- Needed: 400 a year, for a clean bench. The part carries the blower and leads its air onto the filter below.
- Datum: centre of the filter opening, on the upper face of the filter's seat. The opening is 1184 x 421 mm. The part stands on the seat, is stitch welded to it and coated with it; sealant then shuts the joint.
- Clip nuts on the seat leave x = ±619 and y = ±237 mm free.
- The blower blows down through a 200 x 100 mm outlet at the centre. Its M6 mounts are at x = ±118, y = 62 and -142 mm. It needs 230 mm above the part; the air intake's underside is at z = 299.8 mm.
- A channel that turns the jet hangs below the outlet, 47 mm deep, over x ±180 and y ±210 mm.
- A circuit board stands on M3 spacers at x = 385 and 515, y = ±45 mm. Five M4 earth points are needed on top.
- Loads: blower 49 N; up to 320 Pa inside.
- Surroundings: room air under suction, 10 to 35 °C.

I fold a shallow box, open below, from 1.21 mm DC01 sheet. It is laser-cut, its corners are welded shut, and it is powder coated. A seam that still leaks only returns air to the suction room.

The height comes from the stack above. The blower needs 230 mm of the 299.8 mm, which leaves 69.8 mm. I take 62 mm, so the blower clears the intake by 7.8 mm. Inside, the jet's channel still has 14 mm below it.

The box is 1220 x 450 mm outside. Its walls stand 18 and 14.5 mm outside the filter opening and clear the clip nuts.

At 320 Pa the deck is pushed up with 320 x 1.22 x 0.45 = 176 N, while the blower presses down with 49 N. The folded walls stiffen its edges.

The filter closes the underside in service. The deck therefore has holes for clinched M6 nuts, board spacers and earth studs, and everything on it is fitted from above.

The model, in FreeCAD:

```python
"""Plenum. Its deck lies under z = 0, which is 62 mm above the brief's datum; the corners are welded shut."""

import math

import FreeCAD as App
import Part
from FreeCAD import Vector

T = 1.21  # stock sheet: 18 gauge
BEND_R = 1.5  # inside radius
CORNERS = [(-1, -1), (1, -1), (-1, 1), (1, 1)]  # front left, front right, rear left, rear right
CLINCH_HOLE = {3: 4.2, 4: 5.4, 6: 8.7}
HEPA_L = 1220
HOOD_L, HOOD_W, HOOD_H = HEPA_L, 450, 62
OUTLET = (200, 100)
FLANGE_Y = -40
BLOWER_SCREWS = [(sx * 118, FLANGE_Y + sy * 102) for sx, sy in CORNERS]
POWER_X = 450
POWER_SCREWS = [(sx * 65, sy * 45) for sx, sy in CORNERS]
DECK_STUDS = [(570, 130), (300, 150), (530, 170), (-580, 0), (580, 20)]  # earths of supply, blower, diffuser, roof and case


def folded(size, span):
    """Quarter bend at the +x edge of a plate `size` long, centred on y = 0."""
    bend = BEND_R + T
    x = size / 2 - bend
    c = math.sqrt(0.5)
    outer = Part.Arc(
        Vector(x, -span / 2, 0),
        Vector(x + bend * c, -span / 2, bend - bend * c),
        Vector(x + bend, -span / 2, bend),
    ).toShape()
    rim = Part.makeLine(Vector(x + bend, -span / 2, bend), Vector(x + BEND_R, -span / 2, bend))
    inner = Part.Arc(
        Vector(x + BEND_R, -span / 2, bend),
        Vector(x + BEND_R * c, -span / 2, bend - BEND_R * c),
        Vector(x, -span / 2, T),
    ).toShape()
    root = Part.makeLine(Vector(x, -span / 2, T), Vector(x, -span / 2, 0))
    return Part.Face(Part.Wire([outer, rim, inner, root])).extrude(Vector(0, span, 0))


def pan(length, width, height, short=0.5):
    """A plate on z = 0 with its edges bent up. The bends end `short` before the corners; the walls run on and meet for welding."""
    bend = BEND_R + T
    flat_x, flat_y = length - 2 * bend, width - 2 * bend
    plate = Part.makeBox(flat_x, flat_y, T, Vector(-flat_x / 2, -flat_y / 2, 0))
    edges = []
    for size, across, angles in (length, width, (0, 180)), (width, length, (90, 270)):
        lip = folded(size, across - 2 * bend - 2 * short)
        run = across - 2 * T - 0.4
        wall = Part.makeBox(T, run, height - bend, Vector(size / 2 - T, -run / 2, bend))
        for angle in angles:
            edges += [s.rotated(Vector(0, 0, 0), Vector(0, 0, 1), angle) for s in (lip, wall)]
    return plate.multiFuse(edges).removeSplitter()


def bores(points, d, depth=2 * T):
    """Round holes to subtract, as deep to either side of z = 0."""
    return [Part.makeCylinder(d / 2, 2 * depth, Vector(x, y, -depth)) for x, y in points]


plenum = pan(HOOD_L, HOOD_W, HOOD_H).rotated(Vector(0, 0, 0), Vector(1, 0, 0), 180)

outlet = Part.makeBox(*OUTLET, 4 * T, Vector(-OUTLET[0] / 2, -OUTLET[1] / 2, -2 * T))
uprights = [e for e in outlet.Edges if e.BoundBox.XLength < 1 and e.BoundBox.YLength < 1]
outlet = outlet.makeFillet(2, uprights)

holes = bores(BLOWER_SCREWS, CLINCH_HOLE[6])
holes += bores([(POWER_X + x, y) for x, y in POWER_SCREWS], 4.2)
holes += bores(DECK_STUDS, 4)

result = plenum.cut([outlet] + holes)
Part.show(result)
```
